A spraying drone lands on two skids, one under each pair of legs; 400 a year. Please design the skid itself, measured from the middle between its legs.

Two nylon clamps with 18 mm bores hold it at 72 mm fore and aft. Each grips 36 mm of its length, and a 2.9 mm tapping screw comes in from outboard, 20° above level, at the clamp's middle, to stop it from sliding or turning. A foam sleeve, 157 long with a 17.4 mm bore, is pushed on each end and must be carried over its full length.

A hard, flat landing puts 400 N on each skid, in the worst case all at its two tips. The drone must not tip forward on a 15° slope; its mass centre is at most 600 mm up and 20 mm forward. It stands in wet crops and fertiliser.

A straight tube is enough: 6061-T6, 18 mm outside, sawn to length and anodised against the fertiliser.

The slope asks for 600 x tan 15° + 20 = 181 mm forward of the middle. Clamps and sleeves ask for more: 90 + 157 = 247 mm. I make the tube 500 long, which leaves 3 mm between each clamp and its sleeve.

The wall is 1 mm. With 200 N at a tip, 160 mm from the clamp, bending is 32 N m, and 32,000 / 215 mm³ gives 150 MPa, well inside what 6061-T6 bears. If the drone drops on its tips at one end only, that doubles, and the skid may bend. I accept this, as the skid is cheap and quick to change.

Two 3.2 mm holes, 144 apart, pass the screws through the outboard wall only. They lie 20° above the side of the tube, where a landing's bending stress is only a third of its peak.

The part in CadQuery (millimetres):

```python
"""Skid, along z from one end; the middle between its legs is at z = 250. x points outboard, 20° above level."""

import cadquery as cq

LEG_D = 18
SKID_BORE = 16
LEG_Y = 72
SKID_L = 500
SKID_HOLE = 3.2

SKID_HOLES = [(0, SKID_L / 2 + y) for y in (LEG_Y, -LEG_Y)]

skid = cq.Workplane("XY").circle(LEG_D / 2).circle(SKID_BORE / 2).extrude(SKID_L)

holes = (
    cq.Workplane("YZ", origin=(LEG_D / 2, 0, 0))
    .pushPoints(SKID_HOLES)
    .circle(SKID_HOLE / 2)
    .extrude(-3)
)

result = skid.cut(holes)
```
